A carriage drives itself along a patient table by a pinion on a toothed rack under one of the table's beams. This part carries the rack.

- Beam: mild steel box, 40 wide, 5 wall, 2,564 long, slightly bowed by welding. Datum: its underside, its inner face and its mid-length.
- Rack: 20 x 20, 1,502 long. Its back lies 12 below the beam and its outer side 23 from the inner face. It must run straight, and parallel to a guide rail on the same beam. That rail's seat, 2,060 long, lies on the beam's inner face and reaches 10 below the beam.
- Eight M5 screws from inside the beam hold the rack, 13 from the inner face, at 200 pitch from -890 to +510.
- A guard strip lies against a face flush with the beam's outer one, on six M4 screws 10 below the beam, at ±200, ±600 and ±1,000. Above it, an edge trim lies on the beam's outer face, down to the underside.
- A tabletop screw with an 8.5 head passes upward at +20, 29 from the inner face.
- Tooth force: 0.92 kN along the rack, 0.33 kN upward.
- 120 a year.

The rack has to be straight on a beam that isn't, so its seat must be cut after the welding. I take mild steel flat bar, 40 x 15, as wide as the beam, and stitch-weld it on. The guide rail's seat will cover the joint on the inner side, so the stitches there are laid first and ground flush. Those on the outer side are ground flush too, or the edge trim won't lie flat. Then 3 mm is milled off a band 23 wide. That leaves the 12 mm the rack needs, and a shoulder that sets the rack's outer side. If band and shoulder are cut in the same clamping as the guide rail's seat, the two run parallel whatever the beam does.

The upward tooth force presses the rack onto this face, so the M5 screws, in 5.5 holes, only clamp it against the push along the table. Outside the shoulder the bar keeps its full 15 mm, which gives the guard's M4 threads their metal. A 9.5 hole lets the tabletop screw's head through. At 2,060 long, the bar reaches 30 past the outermost guard screws.

The part in OpenSCAD (millimetres):

```openscad
// Rack seat. The origin is on the floor under the table's middle: the beam's inner face is at y = 290, its underside at z = 420 and its mid-length at x = 0.

$fn = 96;

BEAM_Y = 290;
BEAM_Z = 420;
BEAM_W = 40;
SCREW_WAY = 10.5;  // lets a screw through a beam's other wall
BEAM_OUT = BEAM_Y + BEAM_W;
RAIL_SEAT_X = 1030;
RACK_W = 20;
RACK_Y = 303;
PINION_X = -190;
// the rack's back lies on a face that is milled with the guide rail's seat
RACK_SEAT_W = BEAM_W;
RACK_SEAT_T = 15;
RACK_Z = 408;
RACK_GUARD_Y = BEAM_Y + RACK_SEAT_W;
RACK_GUARD_Z = [386, 416];
PITCH = 0.7;  // M4
CLEAR = 5.5;  // M5
eps = 1;

RACK_SCREWS = [for (k = [0:7]) [PINION_X + (k - 3.5) * 200, RACK_Y]];
RACK_GUARD_SCREWS = [for (k = [0:5]) [(k - 2.5) * 400, RACK_GUARD_Y, RACK_GUARD_Z[1] - 6]];
TOP_MIDDLE = [20, BEAM_OUT - 11];  // beside the rack

// A box between two values on each axis.
module block(x, y, z) {
    translate([x[0], y[0], z[0]])
        cube([x[1] - x[0], y[1] - y[0], z[1] - z[0]]);
}

// A plain hole through the seat's thickness.
module bore(places, d) {
    for (place = places)
        translate([place[0], place[1], BEAM_Z - RACK_SEAT_T - eps])
            cylinder(d = d, h = RACK_SEAT_T + 2 * eps);
}

// A blind thread with its core hole and the drill's point, down from z = 0.
module tapped(size, pitch, depth) {
    core = size - pitch;
    end = depth + 2 * pitch;
    rotate_extrude()
        polygon([
            [0, eps], [size / 2, eps], [size / 2, -depth],
            [core / 2, -depth], [core / 2, -end], [0, -end - 0.3 * core]
        ]);
}

// stitch-welded under the beam, and milled in the clamping in which the rail's seat is, with a shoulder for the rack's side
module rack_seat() {
    difference() {
        block([-RAIL_SEAT_X, RAIL_SEAT_X], [BEAM_Y, RACK_GUARD_Y], [BEAM_Z - RACK_SEAT_T, BEAM_Z]);
        block([-RAIL_SEAT_X - eps, RAIL_SEAT_X + eps], [BEAM_Y - eps, RACK_Y + RACK_W / 2], [BEAM_Z - RACK_SEAT_T - eps, RACK_Z]);
        bore(RACK_SCREWS, CLEAR);
        bore([TOP_MIDDLE], SCREW_WAY - 1);
        for (place = RACK_GUARD_SCREWS)
            translate(place)
                rotate([-90, 0, 0])
                    tapped(4, PITCH, 10);
    }
}

rack_seat();
```
